- Inside a spray nozzle, this insert must set the water spinning so that it leaves as a wide cone and wets whole wafers.
- The PVDF nozzle has a 6 mm bore, 12 mm long, open toward the supply. It ends at a shoulder, where it narrows to 5 mm. Beyond lie a 3 mm long chamber and a 2.2 mm orifice on the same axis.
- The insert sits against that shoulder and mustn't come loose or let water past its rim.
- Nine nozzles together should pass 15 l/min at 2.4 bar; supply pressure reaches 2.8 bar.
- Ultrapure water runs straight from here onto the wafers: no metal, no particles.
- Each machine has nine: 1,800 a year.

Spin needs a sideways flow ahead of the orifice, so the insert is a disc with slanted holes. I turn it from PVDF, like the nozzle round it, which keeps metal out of the water.

- **Holes:** three of 1 mm, slanted 45° along a circle of 1.5 mm radius. One nozzle passes 15 / 9 = 1.67 l/min, so the water runs through them at 27.8 / 2.36 = 11.8 m/s, of which 11.8 × sin 45° = 8.3 m/s go sideways. They open inside the 5 mm chamber, so the shoulder doesn't cover them.
- **Thickness:** 2 mm makes each slanted hole 2 / cos 45° = 2.8 mm long, nearly three diameters, which guides the jet.
- **Fit:** 6.1 mm in the 6 mm bore, a press fit that closes the rim. Pressure helps: at 2.8 bar it pushes the disc onto its shoulder with at most 0.28 × 28.3 = 8 N.
- **Chamfer:** 0.3 mm on the leading edge, so that the disc starts straight.

CAD program (OpenSCAD, mm):

```openscad
// Nozzle swirler. Three slanted holes set the water turning; its pressure keeps the swirler on its shoulder.

$fn = 96;

SWIRLER = 6;
SWIRLER_T = 2;
SWIRLER_PRESS = 0.1;
SWIRL_WAY = 1;
SWIRL_R = 1.5;
SWIRL_ANGLE = 45;
SWIRL_WAYS = [0, 120, 240];
CHAMFER = 0.3;

// Disc with its top edge chamfered
module boss(d, z0, z1, c) {
    rotate_extrude()
        polygon([
            [0, z0],
            [d / 2, z0],
            [d / 2, z1 - c],
            [d / 2 - c, z1],
            [0, z1]
        ]);
}

difference() {
    boss(SWIRLER + SWIRLER_PRESS, -SWIRLER_T / 2, SWIRLER_T / 2, CHAMFER);
    for (a = SWIRL_WAYS)
        rotate([0, 0, a])
            translate([SWIRL_R, 0, 0])
                rotate([-SWIRL_ANGLE, 0, 0])
                    cylinder(d = SWIRL_WAY, h = 2 * SWIRLER_T, center = true);
}
```
